- Closes the inspection window of a belt housing on a motion platform's leg. It comes off when someone wants to look at the belt.
- Datum: the window's centre, on the flat end face of an aluminium housing.
- Window: 28 mm wide, 18 mm high, corners of 6 mm radius.
- Flat area round it: 32 mm to each side, 18 mm up to the joint with the next plate, and 26 mm down.
- The housing wall is at least 21 mm thick beside the window.
- It keeps out dust and fingers; there is no pressure and no oil.
- The face looks outward, where hands and cables pass, so nothing sharp or protruding.
- 360 a year.

A plain plate over the window is enough, since dust is all it has to stop. It is 58 × 34 mm, which overlaps the window by 15 mm at the sides and 8 mm above and below, and stays on the flat area.

Two M4 cap screws, 21 mm to each side, hold it. They lie in the wide side overlap, clear of the window, and the thick wall takes their threads.

The 9 mm thickness follows from hiding the heads. Counterbores 4.5 mm deep sink a 4 mm head fully and leave 4.5 mm of metal under it. A 2 mm chamfer round the front and 4 mm corners keep hands and cables from catching.

It is milled from 6061 and anodised. Outline, chamfer and counterbores are cut from one side, and the back is then faced flat.

The model, in CadQuery:

```python
"""Belt cover."""

import cadquery as cq

CLEAR = {3: 3.4, 4: 4.5, 5: 5.5, 6: 6.6, 8: 9, 10: 11}
COUNTERBORE = {4: (8, 4.5), 5: (10, 5.5), 8: (14, 8.5)}
COVER_W, COVER_H, COVER_T, COVER_CORNER, COVER_EDGE, COVER_SCREW_Y = 58, 34, 9, 4, 2, 21

cover = (
    cq.Workplane("XY")
    .rect(COVER_W, COVER_H)
    .extrude(COVER_T)
    .edges("|Z")
    .fillet(COVER_CORNER)
    .faces(">Z")
    .edges()
    .chamfer(COVER_EDGE)
    .faces(">Z")
    .workplane(origin=(0, 0, COVER_T))
    .pushPoints([(-COVER_SCREW_Y, 0), (COVER_SCREW_Y, 0)])
    .cboreHole(CLEAR[4], *COUNTERBORE[4])
)

result = cover
```
